Fingers must be kept out of a belt drive from below, at the hip of a powered leg brace. With the hip axis as zero (rearward, up, in mm), the drive sits between two plates whose faces are 47 mm apart inside and 60 mm outside; both have M4 threads at (112, 33) and (178, 62), and windows, the front one from 68 to 122 mm rearward and 36 to 116 mm up. A hood over them is 78 mm wide inside, and its lower edge has corners at (20, −32), (64, 0), (98, 13), (160, 2), (232, 28) and (256, 66), the four between the ends rounded to 40, 40, 60 and 30 mm. Up to 92 mm rearward, a hip pad covers the outside of one plate, on the left or right depending on the leg. The thigh, 28 mm thick, swings 30° back. One piece serves either leg; 200 a year, wiped with disinfectant.

The guard is a curved floor that continues the hood's lower edge. At 200 a year without a mould, and with curves in one direction and tabs in the other, it is printed in PA12 powder with 3 mm walls and then painted.

The pad decides the plan view. Ahead of 102 mm the floor is only 46 mm wide and runs under the gap between the plates, a few millimetres below their edges; behind, it widens to 77 mm and fills the hood with 0.5 mm at each side. It is symmetrical, so it fits both legs. The front edge stops 46 mm behind the axis, about 23 mm clear of the thigh at its rearmost.

The narrow floor has a price. Ahead of 102 mm a 9 mm slot stays open between plate and hood on the side without the pad, and on the pad's side a 10 mm gap between the pad and the wide floor. From either, a finger would reach the turning ball nut through the plate's front window after about 50 mm, where openings that wide ask for 80 mm (ISO 13857). A floor at full width would shut the slot on one leg and run into the pad on the other. So the guard shuts the front window of both plates. From 93.5 mm rearward, behind the pad, a 3 mm wall covers it from outside and rests on the plate round it. Ahead of that a 2 mm tongue lies in the window itself, 0.5 mm below the plate's outer face, so that the pad still fits. The 2.5 mm left free round the tongue lets a cable tie through; slots up to 4 mm ask for 2 mm, and the nut is 15 mm away. The way left, over the plates' top edge, is over 100 mm long, and one piece still serves either leg.

Between the plates a flat front edge would leave the drive open too. There 12.4 mm would be free between it and the lower of the hip's two stop pins, and the nut is about 75 mm away, where 120 mm is asked. So the front edge is turned up behind both pins, to 20 mm above the axis, which leaves 5 mm to the upper pin and clears the thigh. The way over the upper pin, past the thigh, is then just under the 100 mm that its 12 mm slot asks for, and must still be tried with a test finger on the first leg.

Two tabs rise outside the plates, each with two 4.5 mm holes, so the screws go in from the sides with the drive in place. The guard goes on from below, before the pad, and its tongues are sprung outward over the plates' lower edges until they drop into the windows. That takes 2.5 mm, and 3.5 mm where the cable tie's strap, about 1 mm thick, crosses the plate's outer face. At 30 mm above the floor this strains the 3 mm wall by 1.5 × 3 × 3.5 / 30² = 1.8%, which PA12 bears. The head of the cable tie must lie under the plate's edge, out of the tongue's way. At the rear the floor turns up and is cut off near 58 mm high as a blunt lip, without a sharp edge.

CAD program (CadQuery, mm):

```python
"""Hip guard. The hood's floor. It is screwed to both plates, shuts the belt drive in from below, and shuts the plates' front windows."""

import math
import cadquery as cq

CLEAR = {3: 3.4, 4: 4.5, 5: 5.5, 6: 6.6, 8: 9, 10: 11, 12: 13.5}
CHEEK_GAP = 23.5
CHEEK_OUT = 30
HIP_COVER_HALF = 42
COVER_T = 3
HIP_HEM = [(20, -32, 30), (64, 0, 40), (98, 13, 40), (160, 2, 60), (232, 28, 30), (256, 66, 30)]
GUARD_Y, GUARD_WIDE_Y, GUARD_LIP_Z, GUARD_FRONT_Z, GUARD_SCREWS = (46, 250), 102, 58, 20, [(112, 33), (178, 62)]
# The front window's lower edge runs from (68, 36) to (122, 44), and its front edge slants from (68, 36) to (108, 116)
WALL_Y, TONGUE_T, PAD_PLAY = 93.5, 2, 0.5
WINDOW_WALL = [(106, 20), (126, 34), (126, 119, 5), (WALL_Y, 119, 12), (WALL_Y, 34, 5)]
WINDOW_TONGUE = [(72.5, 39.2, 3.5), (106, 44.2, 3), (106, 106.2, 3)]
Z = cq.Vector(0, 0, 1)


def prism(plane, corners, start, end):
    """A closed outline through corners (x, y) or (x, y, radius), extruded from start to end along the plane's normal."""
    points, bends = [cq.Vector(c[0], c[1]) for c in corners], []
    for i, corner in enumerate(corners):
        here, radius = points[i], corner[2] if len(corner) > 2 else 0
        back, on = (points[i - 1] - here).normalized(), (points[(i + 1) % len(points)] - here).normalized()
        half = back.getAngle(on) / 2
        reach = radius / math.tan(half)
        middle = here + (back + on).normalized() * (radius / math.sin(half) - radius)
        bends.append((here + back * reach, middle, here + on * reach, radius))

    last = bends[0][2]
    sketch = cq.Workplane(plane).workplane(offset=start).moveTo(last.x, last.y)
    for a, middle, b, radius in bends[1:] + bends[:1]:
        if (a - last).Length > 1e-6:
            sketch = sketch.lineTo(a.x, a.y)
        if radius:
            sketch = sketch.threePointArc((middle.x, middle.y), (b.x, b.y))
        last = b
    return sketch.close().extrude(end - start)


def beside(path, by):
    """The corners of a path, moved to its left."""
    points, moved = [cq.Vector(c[0], c[1]) for c in path], []
    ways = [(b - a).normalized() for a, b in zip(points, points[1:])]
    for corner, here, before, after in zip(path, points, ways[:1] + ways, ways + ways[-1:]):
        point = here + Z.cross(before + after) * (by / (1 + before.dot(after)))
        moved.append((point.x, point.y, corner[2] - by * math.copysign(1, before.cross(after).z) if len(corner) > 2 else 0))
    return moved


def strip(thickness, *path):
    """The section of a bent sheet: the path is one face, and the metal lies to its left."""
    return [*path, *beside(path, thickness)[::-1]]


half, (front, rear), ((y0, z0), (y1, z1)) = HIP_COVER_HALF - COVER_T - 0.5, GUARD_Y, GUARD_SCREWS
# The plan view starts 1 ahead of the turned-up front edge, and only trims its corners
hem, edge = [HIP_HEM[0][:2], *HIP_HEM[1:-1], HIP_HEM[-1][:2]], [(CHEEK_GAP - 0.5, front - 1, 3), (CHEEK_GAP - 0.5, GUARD_WIDE_Y, 3), (half, GUARD_WIDE_Y, 3), (half, rear, 3)]
(start, low), (bend, high, _) = hem[:2]
foot = low + (front - start) * (high - low) / (bend - start)  # the height at which the floor turns up, behind the stop pins
cheek = [
    (GUARD_WIDE_Y + 2, hem[2][1]),
    (hem[3][0], hem[3][1] + 1.5, hem[3][2]),
    (y1 + 22, 18),
    (y1 + 8, z1 + 12, 8),
    (GUARD_WIDE_Y + 2, z0 + 6, 5),
]

guard = prism("YZ", strip(COVER_T, (front, GUARD_FRONT_Z), (front, foot, COVER_T + 1), *hem[1:]), -half - 1, half + 1)
guard = guard.intersect(prism("XY", [*edge, *[(-x, y, r) for x, y, r in edge[::-1]]], -40, GUARD_LIP_Z))
for s in (1, -1):
    guard = (
        guard.union(prism("YZ", cheek, s * CHEEK_OUT, s * (CHEEK_OUT + COVER_T)))
        .union(prism("YZ", WINDOW_WALL, s * CHEEK_OUT, s * (CHEEK_OUT + COVER_T)))
        .union(prism("YZ", WINDOW_TONGUE, s * (CHEEK_OUT - PAD_PLAY - TONGUE_T), s * CHEEK_OUT))
        .cut(prism("YZ", [(70, 36), (WALL_Y, 36), (WALL_Y, 90), (70, 90)], s * (CHEEK_OUT - PAD_PLAY), s * CHEEK_OUT))  # room for the pad
    )
guard = guard.cut(cq.Workplane("YZ").pushPoints(GUARD_SCREWS).circle(CLEAR[4] / 2).extrude(half, both=True))

result = guard
```
